Outer cover for the knee drive and upper shank of an exoskeleton. X runs down the shank from the knee axis, Z outboard from the link's middle.

- Drive: radius 62 mm up to Z = 28, radius 55 up to Z = 47, radius 44 up to Z = 93, wiring to Z = 102.
- Fixing: a rail face starts at X = 70, Z = 12 and leans 8° inboard. Four M4 screws stand 8 mm out of it, 84 and 126 mm along, 24 mm either side of the middle.
- The inboard cover's rim lies at Z = 18.5 as far as X = 65, then falls 8.5 mm per 100 mm.
- A 4 mm key must reach clamp screws on the rail's middle line, 14 to 144 mm along.
- A fingertip must press a brake lever at X = 58, Z = 82.
- The thigh's shell ends 87 mm from the knee axis; the knee bends 112°. The ankle's housing reaches up to X = 270.
- White and smooth; 80 a year, one shape for both legs.

The knee turns inside this shell, so its upper end is a drum about the joint's axis. A radius of 78 mm clears the drive inside and stays 9 mm short of the thigh's shell at any bend. The roof is at Z = 108, which with a 2 mm wall leaves 4 mm over the wiring. Below the drive the shell tapers to 72 mm wide at X = 242, and a 16 mm radius closes its end at X = 258.

I have it sintered in PA12, smoothed and painted. A mould for 80 a year would not pay, and the bosses on the sloping rail would need slides in it. These bosses are 10 mm across, stand square on the rail and take M4 heat-set inserts.

A 7 mm slot follows the clamp screws over their whole travel, so the length is set with the shell on. A 20 mm hole over the lever admits a finger. The rim follows the inboard cover with a gap of 0.5 mm. The part is laid down turned by 4°, half the rail's lean, for printing.

The drum's rim runs on whole toward the thigh, at Z = 19. Nothing has to pass through it there, and a notch up to Z = 36 would crush fingers: it would lie open on top of the knee when the wearer sits, and slide under the thigh's shell, 9 mm away, when the knee straightens. The whole rim leaves 0.5 mm over the inboard cover, and has no edge that could take a finger along.

CAD program (build123d, mm):

```python
"""Knee shell. It lies flat, as it is printed."""

import math
from bisect import bisect
from itertools import accumulate
from build123d import *

SLANT = 8  # the shank leans in toward the ankle
SHANK_TRAVEL = 90
INSERT_D, INSERT_L = 5, 8  # M4 heat-set insert
WALL = 2  # shells and covers
CARRIER_Z = (12, 20)
RELEASE_TIP = 58
RELEASE_Z = (79, 82)
RELEASE_HOLE = 20
RAIL_X = 70
FLANK_Y = 24
CLAMP_X = (14, 54)
COVER_SCREWS = {"thigh": (61,), "shank": (84, 126)}  # along the rail
SHELL_RIM = 19
KNEE_COVER_R = 65
KNEE_DRUM = 78
SHANK_SEAM_SLOPE = 0.085
ADJUST_SLOT_W = 7  # the key reaches the length clamps through it
KNEE_SHELL = [(-KNEE_DRUM, KNEE_DRUM, 108), (20, 75, 108), (44, 65, 104), (62, 55, 94), (80, 49, 83), (102, 45, 75), (134, 43, 66), (204, 41, 48), (258, 36, 26)]


def both(xs, y):
    """Each x, on both sides of the X axis."""
    return [(x, k * y) for x in xs for k in (-1, 1)]


def outline(corners, plane=Plane.XY):
    """A face from corners (x, y) or (x, y, r): r above 0 is a radius, below 0 a chamfer."""
    spots, edges, ends = [Vector(c[0], c[1]) for c in corners], [], []
    for k, corner in enumerate(corners):
        at, r = spots[k], corner[2] if len(corner) > 2 else 0
        back, on = (spots[k - 1] - at).normalized(), (spots[(k + 1) % len(spots)] - at).normalized()
        half = math.radians(back.get_angle(on)) / 2
        run = r / math.tan(half) if r > 0 else -r
        ends.append((at + back * run, at + on * run))
        if r > 0:
            edges.append(Edge.make_three_point_arc(ends[-1][0], at + (back + on).normalized() * (r / math.sin(half) - r), ends[-1][1]))
        elif r < 0:
            edges.append(Edge.make_line(*ends[-1]))
    edges += [Edge.make_line(a[1], b[0]) for a, b in zip(ends, ends[1:] + ends[:1]) if (a[1] - b[0]).length > 1e-6]
    face = Face(Wire(edges))
    return plane * (face if face.normal_at().Z > 0 else -face)


def rounds(spots, d, z0, z1, mode=Mode.ADD, plane=Plane.XY):
    """Bosses of diameter d from z0 to z1 at each spot of the plane, on the piece that is being built."""
    with Locations(*[plane * Pos(*spot[:2], z0) for spot in spots]):
        Cylinder(d / 2, z1 - z0, align=(Align.CENTER, Align.CENTER, Align.MIN), mode=mode)


def holes(spots, d, z0, z1, plane=Plane.XY):
    rounds(spots, d, z0, z1, Mode.SUBTRACT, plane)


def section(x, y0, y1, z0, z1, n, mid, slope, side):
    """The outline across X at x: y0 to y1 wide at height mid, z0 to z1 high. n: 2 an ellipse, 3 full, 6 nearly square; (above, below) if they differ. Both halves lean in from mid by slope, the draft."""
    y, half, edges = (y0 + y1) / 2, (y1 - y0) / 2, []
    for high, power in zip((z1 - mid, z0 - mid), n if isinstance(n, tuple) else (n, n)):
        if abs(high) < 1e-6:
            edges.append(Edge.make_line((x, y1, mid), (x, y0, mid)))
            continue
        lean = min(slope * abs(high), 0.6 * half)
        turns = [k * math.pi / 400 for k in range(401)]
        rise = [abs(math.sin(t)) ** (2 / power) if 0 < k < 400 else 0 for k, t in enumerate(turns)]
        fine = [Vector(x, y + (half - lean * r) * math.copysign(abs(math.cos(t)) ** (2 / power), math.cos(t)), mid + high * r) for t, r in zip(turns, rise)]
        run = [0, *accumulate((b - a).length for a, b in zip(fine, fine[1:]))]
        spots = [(bisect(run, s := run[-1] * k / 12) - 1, s) for k in range(1, 12)]
        points = [fine[0], *(fine[i] + (fine[i + 1] - fine[i]) * ((s - run[i]) / (run[i + 1] - run[i])) for i, s in spots), fine[-1]]
        ways = [Vector(0, -lean, way * high).normalized() * (run[-1] / 12) for way in (1, -1)]
        edges.append(Edge.make_spline(points, ways, parameters=list(range(13)), scale=False))
    return Wire([edges[side < 0], Edge.make_line((x, y0, mid), (x, y1, mid))] if side else edges)


def rounded(s, depth, how):
    """Rows that close the end s over depth: a "dome", a barrel about "z" (which narrows at its tip), a "drum" with a full shoulder, or "flat" with an edge of that radius."""
    x, y0, y1, z0, z1, n, mid = s
    y, out = (y0 + y1) / 2, []
    for f in (0.12, 0.2, 0.3, 0.4, 0.5, 0.6, 0.7, 0.8, 0.87, 0.93, 0.97, 0.99, 1):
        fy, fz = {"dome": (f, f), "z": (f, 1 - (1 - f) ** 4 * 1.3), "drum": (f, (1 - (1 - f * f) ** 2) ** 0.25), "flat": (1, 1)}[how]
        edge = abs(depth) * (1 - f) * (how == "flat")
        out.append((x + depth * (1 - math.sqrt(1 - f * f)), y + (y0 - y) * fy + edge, y + (y1 - y) * fy - edge, mid + (z0 - mid) * fz + edge, mid + (z1 - mid) * fz - edge, n, mid))
    return out


def even(rows):
    """Rows at even steps, on curves that pass through the given ones and never overshoot them: a loft through uneven sections bulges."""
    flat = [(*r[:5], *(r[5] if isinstance(r[5], tuple) else (r[5], r[5])), r[6]) for r in rows]
    steps = [math.hypot(b[0] - a[0], max(abs(v - u) for u, v in zip(a[1:5], b[1:5]))) for a, b in zip(flat, flat[1:])]
    rates = [[(v - u) / h for u, v in zip(a, b)] for a, b, h in zip(flat, flat[1:], steps)]
    slopes = [rates[0], *([2 * p * q / (p + q) if p * q > 0 else 0 for p, q in zip(a, b)] for a, b in zip(rates, rates[1:])), rates[-1]]
    out, count = [], min(max(round(sum(steps) / 15), 20), 40)
    for i in range(count):
        s, k = i * sum(steps) / (count - 1), 0
        while k < len(steps) - 1 and s > steps[k]:
            s, k = s - steps[k], k + 1
        t, h = s / steps[k], steps[k]
        r = [(1 + 2 * t) * (1 - t) ** 2 * a + t * (1 - t) ** 2 * h * p + t * t * (3 - 2 * t) * b + t * t * (t - 1) * h * q for a, b, p, q in zip(flat[k], flat[k + 1], slopes[k], slopes[k + 1])]
        out.append((*r[:5], (r[5], r[6]), r[7]))
    return out


def laid(rows, wall, start, end, past):
    rows = [(*r[:5], r[5] if len(r) > 5 else 2.5, r[6] if len(r) > 6 else (r[3] + r[4]) / 2) for r in rows]
    if wall:
        slope = lambda k, i: (rows[min(k + 1, len(rows) - 1)][i] - rows[max(k - 1, 0)][i]) / (rows[min(k + 1, len(rows) - 1)][0] - rows[max(k - 1, 0)][0])
        rows = [(r[0], *(r[i] + wall * math.hypot(1, slope(k, i)) * (1 if i % 2 else -1) for i in range(1, 5)), *r[5:]) for k, r in enumerate(rows)]
    for way, how in ((1, start), (-1, end)):
        first, rest = (rows[0], rows[1:]) if way > 0 else (rows[-1], rows[-2::-1])
        first = (first[0] + way * (wall if how else -past * bool(wall)), *first[1:])
        rows = ((rounded(first, way * max(how[0] - wall, 1), how[1]) if how else [first]) + rest)[::way]
    return even(rows)


def body(rows, wall=0.0, start=None, end=None, side=0, past=1.0, draft=1.5, at=Plane.XY):
    """A smooth solid along X through rows (x, y0, y1, z0, z1, n, mid); n and mid may be left off; mid = z0 (a flat bottom) is for solid bodies with square or dome ends only.
    start, end: (depth, "dome", "z", "drum" or "flat") closes that end inside the first or last x, round or with an edge radius, and the next row lies further in than depth; None cuts it square and leaves it open.
    With wall: the room inside, which runs past an open end. side: 1 or -1 gives only what lies above or below mid; a room then reaches 1 past it, so that a half shell is the one less the other. at: where X, Y and Z lie."""
    rows = [(*r[:6], r[6] - side * bool(wall)) for r in laid(rows, wall, start, end, past)]
    near = [(rows[max(k - 1, 0)], rows[min(k + 1, len(rows) - 1)]) for k in range(len(rows))]
    steep = [min(math.hypot(1, max(abs(b[1] - a[1]), abs(b[2] - a[2])) / (b[0] - a[0])), 4) for a, b in near]
    return Solid.make_loft([at * section(*r, math.tan(math.radians(draft)) * s, side) for r, s in zip(rows, steep)])


RAIL = {"thigh": Pos(RAIL_X, 0, CARRIER_Z[0]), "shank": Pos(RAIL_X, 0, CARRIER_Z[0]) * Rot(0, SLANT, 0)}


def shank_seam(x):
    """Where the white and the black half of the shank meet."""
    return SHELL_RIM - max(x - KNEE_COVER_R, 0) * SHANK_SEAM_SLOPE


def skin(rows, wall=0, seam=lambda x: SHELL_RIM, **ends):
    """The outboard half of a link's skin, or the room inside it."""
    return body([(x, -half, half, 2 * (seam(x) - 8) - top, top, 4, seam(x) - 8) for x, half, top in rows], wall, side=1, draft=0, **ends)


def adjust_slot(x0, x1, plane=Plane.XY):
    with BuildSketch(plane) as slot:
        SlotCenterPoint(((x0 + x1) / 2, 0), (x1, 0), ADJUST_SLOT_W)
    extrude(slot.sketch, 120, mode=Mode.SUBTRACT)


def below_seam(gap):
    """All that lies inboard of the shank's seam."""
    return outline([(-100, -100), (300, -100), (300, shank_seam(300) - gap), (KNEE_COVER_R, SHELL_RIM - gap), (-100, SHELL_RIM - gap)], Plane.XZ)


SHANK_HOLES = both(COVER_SCREWS["shank"], FLANK_Y)
KNEE_SHELL_AT = Rot(0, SLANT / 2, 0)  # on the shank

rail = Plane(RAIL["shank"])
outside, inside = [skin(KNEE_SHELL, wall, shank_seam, start=(KNEE_DRUM, "drum"), end=(16, "flat")) for wall in (0, WALL)]
with BuildPart() as shell:
    add(outside)
    with BuildPart(mode=Mode.SUBTRACT):
        add(inside)
        holes(SHANK_HOLES, 10, -20, 90, rail)
    extrude(below_seam(0), 100, both=True, mode=Mode.SUBTRACT)  # the rim stays whole toward the thigh: a notch would carry fingers under the thigh's shell
    rounds(SHANK_HOLES, 10, 0, 30, plane=rail)
    holes(SHANK_HOLES, INSERT_D, 0, INSERT_L + 8, rail)
    adjust_slot(CLAMP_X[0], CLAMP_X[1] + SHANK_TRAVEL, rail)
    holes([(RELEASE_TIP, 0)], RELEASE_HOLE, RELEASE_Z[0], 120)
with BuildPart() as lying:
    add(KNEE_SHELL_AT.inverse() * shell.part)

result = lying.part
```
